An unmanned helicopter of 70 kg stands on two skids. This part is one pair of legs with the cross member that joins them under the fuselage. Positions are from the middle of the cross member's axis.

- Skids: round tubes of 19 mm running fore and aft, their axes 282 mm to each side and 210.5 mm below. The legs are welded to them.
- The front loops of the skids come back to the legs in a plane that leans 35° from upright, so the legs must lie in it.
- Fuselage: two clamps with a 19 mm bore grip the cross member from 65 to 103 mm on each side. It must be straight there.
- Load: 370 N upwards at each foot in a hard, level landing, without lasting bend.
- Wet fields, spray chemicals, daily washing.
- 200 a year.

The clamps ask for 19 mm outside, so the wall is what I can choose. The foot's 370 N acts 282 − 103 = 179 mm outside the clamp and gives 66 N m. A 19 × 2.5 mm tube has a section modulus of 475 mm³, so it sees 139 MPa; annealed 304 yields near 205. With a 1 mm wall it would be 273 MPa, and the leg would stay bent.

304 welds to the skids and needs no paint against chemicals. One tube bent twice on a mandrel makes both legs and the cross member, with no joint where the moment is greatest.

The bends have a 60 mm radius. With the 35° lean they begin 103.4 mm from the middle, just outside the clamps, which therefore grip straight tube. Each foot is notched to 19.05 mm along the skid's axis, so that it sits on the skid as a saddle and leaves a close seam for TIG welding. The second skid shuts the tube, and without a vent the air heated inside blows through the last of the seam. The skids are drawn without one, so I ask their designer for a 3 mm hole through the wall in the middle of each saddle, drilled before welding; one would do, but this keeps the two skids alike. The leg's 14 mm bore stands open over the hole with 5.5 mm to spare all round, and the finished seam keeps the washing water out. The air leaves through the skids, whose rear ends must stay open until the welds are cold.

The part in CadQuery (millimetres):

```python
"""Bow. Two legs and their cross tube, flat."""

import math
import cadquery as cq

SKID_D = 19
BOW_WALL = 2.5
SKID_BEND = 60
SKID_Y = 282
LEG_LEAN = 35
NOTCH = 4  # a notched end stops this far from the other tube's axis
BOW_Z = 220
BOW_CORNER = SKID_Y - (BOW_Z - SKID_D / 2) * math.tan(math.radians(LEG_LEAN))
SIDES = (-1, 1)  # right, left


def drill(body, places, d, depth):
    """Holes that go down from their places."""
    return body.cut(cq.Workplane("XY").pushPoints(places).circle(d / 2).extrude(-depth))


def bent(path, d, wall=0):
    """Rod or tube along a path."""
    section = cq.Workplane(cq.Plane(origin=path.startPoint(), normal=path.tangentAt(0))).circle(d / 2)
    if wall:
        section = section.circle(d / 2 - wall)
    return section.sweep(path)


def bow_path():
    drop, lean = BOW_Z - SKID_D / 2, math.radians(LEG_LEAN)
    foot = (SKID_Y - NOTCH * math.sin(lean), NOTCH * math.cos(lean) - drop)
    setback = SKID_BEND * math.tan((math.pi / 2 - lean) / 2)  # from the corner to each end of its bend
    top = BOW_CORNER - setback
    leg = (BOW_CORNER + setback * math.sin(lean), -setback * math.cos(lean))
    return (
        cq.Workplane("XY")
        .moveTo(-foot[0], foot[1])
        .lineTo(-leg[0], leg[1])
        .tangentArcPoint((-top, 0), relative=False)
        .lineTo(top, 0)
        .tangentArcPoint(leg, relative=False)
        .lineTo(*foot)
        .wire()
        .val()
    )


bow = bent(bow_path(), SKID_D, BOW_WALL)
bow = drill(bow, [(side * SKID_Y, SKID_D / 2 - BOW_Z, SKID_D) for side in SIDES], SKID_D + 0.05, 2 * SKID_D)  # each saddle is to cover the 3 mm vent asked for in its skid

result = bow
```
